Needed: 120 caps a year to close the rear end of a small robot motor over its brake and encoder, against dust and knocks. Zero is the shoulder of the motor's end shield, 60 mm across; distances run along the axis away from the motor. The shield has a spigot of 55.94 mm, 7 mm long, with two opposite M3 threads at 3.5 mm, entered from the side. The brake is 46 mm in diameter and reaches 32 mm; the encoder, 28 mm across, reaches 41 mm. Their leads leave at the end through an M12 × 1.5 gland with 5 mm of thread. A flat face on one side leaves 35 mm from the axis.

A cup with one register and one threaded hole is lathe work, and at this number a tool for pressing or casting would not pay. It is bored from solid 6061 bar.

The outside is 60 mm, flush with the shield and 5 mm clear of the flat face beside it. The 56 mm bore slides over the spigot with 0.06 mm of play, so the cap centres itself, and the wall is 2 mm. Two M3 screws through the wall hold it.

Inside it is 53 mm deep. That leaves 12 mm behind the encoder for the leads to turn toward the gland. The end is 5 mm thick, just the gland's thread length, so nothing projects inward. The outer rim has a 2 mm chamfer, and the part is anodised black.

The model, in CadQuery:

```python
"""Motor cover. z runs along the axis away from the motor; the shield's shoulder, the brief's zero, lies at z = 115."""

import cadquery as cq

BRAKE_FACE = 122
COVER_END = 173
MOTOR_R = 30
CLEAR = {3: 3.4, 4: 4.5, 5: 5.5, 6: 6.6}

MOTOR_COVER = [(28.4, 115), (MOTOR_R, 115), (MOTOR_R, COVER_END - 2), (MOTOR_R - 2, COVER_END), (0, COVER_END), (0, COVER_END - 5), (28, COVER_END - 5), (28, 115.4)]

# One bar across the cover makes both screw holes
screw_holes = (
    cq.Workplane("YZ", origin=(0, 0, BRAKE_FACE - 3.5))
    .circle(CLEAR[3] / 2)
    .extrude(MOTOR_R + 1, both=True)
)

result = (
    cq.Workplane("XZ")
    .polyline(MOTOR_COVER)
    .close()
    .revolve(360, (0, 0), (0, 1))
    .cut(screw_holes)
    .faces(">Z")
    .workplane(origin=(0, 0, COVER_END))
    .hole(12)
)
```
